Design the outer cover strip for the slot of a rodless cylinder. It keeps chips and dust out, and stands still while the table's yoke lifts it 9 mm and lays it down again, within 66 mm either side of the yoke's centre.

It lies in a recess 17.6 mm wide on top of the barrel; the recess will be made as deep as your strip is thick. Two magnet strips, each 3 mm wide with centres 13.6 mm apart, lie flush in its floor and must hold it down. Plastic lips wipe its top at every stroke.

The unit is 640 mm long over its end faces. In each end cover two set screws press on the strip, 9.5 and 19 mm from the end face. Yearly need: 3,000.

The strip has to be springy, rustproof and magnetic. Stainless 301 is all three once it is rolled hard.

Thickness follows from bending. The wave's feet have a 40 mm radius, so 0.2 mm steel sees 190,000 x 0.1 / 40 = 475 MPa, and returns flat. At 0.5 mm it would see about 1,190 MPa at every pass.

A width of 17 mm leaves 0.3 mm a side in the recess and covers both magnet strips, which span 16.6 mm. The ends stop 5 mm short of the end faces, beyond both clamp screws.

I buy precision strip already slit to width with rounded edges and only shear it to length. No tool then touches the long edges, where a burr would start a crack or cut the wiping lips. It needs no forming: the wave is elastic.

The model, in CadQuery:

```python
"""Dust band. Precision strip with rounded edges, here drawn square; it is rolled hard, which makes it magnetic.

It is drawn as it lies, with the yoke's centre at y = 18. The origin is midway between the end faces, at the barrel's underside.
"""

from math import atan, cos, sin
import cadquery as cq

STROKE = 400
END_TO_TABLE = 120                    # end face to the table's centre at the end of the stroke
LENGTH = STROKE + 2 * END_TO_TABLE
TABLE_Y = 18
BARREL_H = 41
BAND_END = 5
BAND_W = 17
BAND_T = 0.2
BAND_Z = BARREL_H - BAND_T
BAND_SPAN, BAND_LIFT = 66, 9
WAVE_FOOT_R = 40


def wave_shape(span, rise):
    """Slope angle (radians) and crest radius of a strip's wave."""
    return 2 * atan(abs(rise) / span), (span**2 + rise**2) / (2 * abs(rise)) - WAVE_FOOT_R


def wave_points(span, rise, z, up=0):
    """Crest, turning point and foot (y, z) of the line that runs 'up' above a strip's line at height z."""
    angle, _ = wave_shape(span, rise)
    way = 1 if rise > 0 else -1
    foot_r = WAVE_FOOT_R - way * up
    return (0, z + rise + up), (span - foot_r * sin(angle), z + up + way * foot_r * (1 - cos(angle))), (span, z + up)


def draw_wave(line, points, side):
    """Continue a line to the table and over its wave, towards +y (side = 1) or -y (side = -1)."""
    (_, top), (turn_y, turn_z), (foot_y, foot_z) = points
    return (
        line.lineTo(TABLE_Y - side * foot_y, foot_z)
        .tangentArcPoint((TABLE_Y - side * turn_y, turn_z), relative=False)
        .threePointArc((TABLE_Y, top), (TABLE_Y + side * turn_y, turn_z))
        .tangentArcPoint((TABLE_Y + side * foot_y, foot_z), relative=False)
    )


end = LENGTH / 2 - BAND_END

# underside towards +y, then the top side back
profile = cq.Workplane("YZ").moveTo(-end, BAND_Z)
profile = draw_wave(profile, wave_points(BAND_SPAN, BAND_LIFT, BAND_Z), 1)
profile = profile.lineTo(end, BAND_Z).lineTo(end, BAND_Z + BAND_T)
profile = draw_wave(profile, wave_points(BAND_SPAN, BAND_LIFT, BAND_Z, BAND_T), -1)
profile = profile.lineTo(-end, BAND_Z + BAND_T).close()

band = profile.extrude(BAND_W / 2, both=True)

result = band
```
